- Pumps water through a pool robot. The same part sits on both ends of one reversing shaft: while one blows outward, the other turns backwards behind a shut flap and should waste little power.
- Datum: the shaft's 8 mm shoulder, z = 0, z towards the outlet.
- Journal 7 mm across with two flats 5.6 mm apart; the shaft ends at z = 12.1 with an M4 thread.
- An M4 screw with a 12 mm washer closes the end.
- Duct bore 62 mm at its narrowest and about 62.5 mm round the blades; its mouth starts at z = 2 and flares until z = 5.
- 2,800 rpm; right-handed.
- Torque available for both propellers together: about 0.155 N m.
- Chlorinated water with fine sand, 5 to 35 °C.
- 40,000 a year.

One shape has to bite in one direction and slip in the other. The three blades are therefore cambered by 1 mm, hollow towards the outlet. I estimate 0.065 N m when it blows and 0.09 N m when it churns, which just uses up the torque available.

The pitch is 38 mm. Each blade spans 42 degrees, so wide gaps remain between them and a two-part mould opens straight along the shaft. The blades lie beyond the duct's flare. At 59.6 mm across they leave about 1.4 mm to the bore, for swelling and sand.

Glass-filled nylon is stiff and tough enough for thin blades. Measured along the shaft, they taper from about 3.4 mm at the root to 1.6 mm at the tip. The root stands at about 43 degrees, so square to its surface it is only about 2.5 mm thick.

The hub is 12 mm long against 12.1 mm of journal. The washer seats on the steel and doesn't squeeze the plastic, which would creep. The two flats carry the torque. The inner half of the bore fits closely, and the outer half widens slightly for release.

CAD program (build123d, mm):

```python
"""Propeller. Right-handed, along z from the shaft's shoulder."""

import math
from build123d import *

SHAFT_D, JOURNAL_D, JOURNAL_FLATS = 8, 7, 5.6
PROP_L = 12
PROP_R = 29.8
PROP_PITCH = 38
PROP_HUB_R = 6.4
BLADES = 3
BLADE_SPAN = 42
BLADE_Z, BLADE_CAMBER, BLADE_ROOT, BLADE_TIP, BLADE_CORNER = 8, 1, 3.6, 1.4, 3  # hollow towards its outlet, a blade bites when it blows and slips when it runs backwards


def polar(r, degrees):
    return r * math.cos(math.radians(degrees)), r * math.sin(math.radians(degrees))


def turned(points, arc=360, mode=Mode.ADD):
    """A section (r, z, and a corner radius where there is one) revolved about z; a part of a turn lies evenly about +x."""
    with BuildPart() as feature:
        with BuildSketch(Plane.XZ):
            outline(points)
        revolve(axis=Axis.Z, revolution_arc=arc)
    add(feature.part, rotation=(0, 0, -arc / 2 if arc < 360 else 0), mode=mode)


def outline(points, mode=Mode.ADD):
    """A polygon in the open sketch; a third number rounds that corner."""
    with BuildSketch() as shape:
        add(Face(Wire.make_polygon([p[:2] for p in points])))
        for p in points:
            if len(p) > 2:
                fillet(shape.vertices().sort_by_distance((*p[:2], 0))[0], p[2])
    add(shape.sketch, mode=mode)


def blade_level(angle):
    """The height of a blade's middle at that angle: a screw surface, with camber."""
    return BLADE_Z + PROP_PITCH * angle / 360 + BLADE_CAMBER * ((2 * angle / BLADE_SPAN) ** 2 - 1)


def blade_section(angle, points):
    """A section (r, z above the blade's middle) of a propeller at that angle."""
    return Wire.make_polygon([(*polar(r, angle), blade_level(angle) + z) for r, z in points])


half = BLADE_SPAN / 2
with BuildPart() as blade:
    section = [(4, -BLADE_ROOT / 2), (32, -BLADE_TIP / 2), (32, BLADE_TIP / 2), (4, BLADE_ROOT / 2)]
    thinned = [(k, 1 - 0.05 * k * k) for k in (-3.3, -2.2, -1.1, 0, 1.1, 2.2, 3.3)]  # towards both edges
    add(Solid.make_loft([blade_section(half * k / 3, [(r, z * t) for r, z in section]) for k, t in thinned]))
    with BuildSketch(Plane.XY.offset(-5)) as petal:
        outline([(0, 0), polar(60, -half), polar(60, half)])
        Circle(PROP_R, mode=Mode.INTERSECT)
        fillet(petal.vertices().group_by(Axis.X)[1], BLADE_CORNER)
    extrude(amount=PROP_L + 10, mode=Mode.INTERSECT)
with BuildPart() as propeller:
    turned([(0, 0), (PROP_HUB_R - 0.1, 0), (PROP_HUB_R, BLADE_Z), (PROP_HUB_R - 0.1, PROP_L), (0, PROP_L)])
    with PolarLocations(0, BLADES):
        add(blade.part)
    with BuildSketch(Plane.XY.offset(PROP_L / 2)) as bore:
        Circle(JOURNAL_D / 2 + 0.04)
        Rectangle(JOURNAL_FLATS + 0.08, SHAFT_D, mode=Mode.INTERSECT)
    extrude(amount=-PROP_L / 2, mode=Mode.SUBTRACT)
    extrude(bore.sketch, amount=PROP_L / 2, taper=-0.6, mode=Mode.SUBTRACT)

result = propeller.part
```
